- Fixes one leg of a tubular hand lever to the 28 mm flange of an arm of aluminium angle.
- Datum: the flange's upper face, on which both peg and tube stand.
- Tube: 25 mm outside, 22 mm bore, slipped over the peg.
- The arm is 5 mm thick with a 9 mm hole, for an M8 x 16 screw from below.
- Two M5 x 16 screws hold the tube from one side, 26 and 56 mm above the datum.
- Load: 125 N sideways on the lever, 287 mm above the datum, in line with the M5 screws, either way.
- Mustn't work loose under daily pulling.
- Make 800 a year.

A solid plug inside the tube keeps the joint slim, and only the screw heads show. I turn it from mild steel bar, because the threads take all the load, and zinc-plate it.

A diameter of 21.7 mm gives 0.3 mm of play in the 22 mm bore, enough for coating and assembly. At 70 mm long it reaches 14 mm past the upper screw, and a 1 mm chamfer leads the tube on. The M5 threads run right through. The M8 thread is 13 mm deep, which takes the 11 mm of screw that passes the arm, and its hole ends below the first cross hole.

At that cross hole the moment is 125 x 261 = 32.6 N m, and the drilled section sees about 53 MPa. At the foot, 36 N m over a 10.85 mm radius pulls the M8 screw with 3.3 kN, well within its normal preload. All three screws go in with threadlocker, so that daily pulling doesn't work them loose.

The model, in CadQuery:

```python
"""Peg."""

import cadquery as cq

PITCH = {4: 0.7, 5: 0.8, 6: 1, 8: 1.25}
PEG_D, PEG_L, PEG_THREAD, PEG_SCREWS = 21.7, 70, 13, (26, 56)


def tapped(d, depth):
    """A blind thread below z = 0, drilled three pitches deeper."""
    core, floor = round(d - PITCH[d], 1) / 2, -depth - 3 * PITCH[d]
    return (
        cq.Workplane("XZ")
        .polyline([(0, 0), (0, floor - 0.6 * core), (core, floor), (core, -depth), (d / 2, -depth), (d / 2, 0)])
        .close()
        .revolve(360, (0, 0, 0), (0, 1, 0))
    )


peg = cq.Workplane("XY").circle(PEG_D / 2).extrude(PEG_L).faces(">Z").edges().chamfer(1)
peg = peg.cut(tapped(8, PEG_THREAD).rotate((0, 0, 0), (1, 0, 0), 180))

screws = (
    cq.Workplane("XZ")
    .pushPoints([(0, z) for z in PEG_SCREWS])
    .circle(2.5)
    .extrude(PEG_D, both=True)
)

result = peg.cut(screws)
```
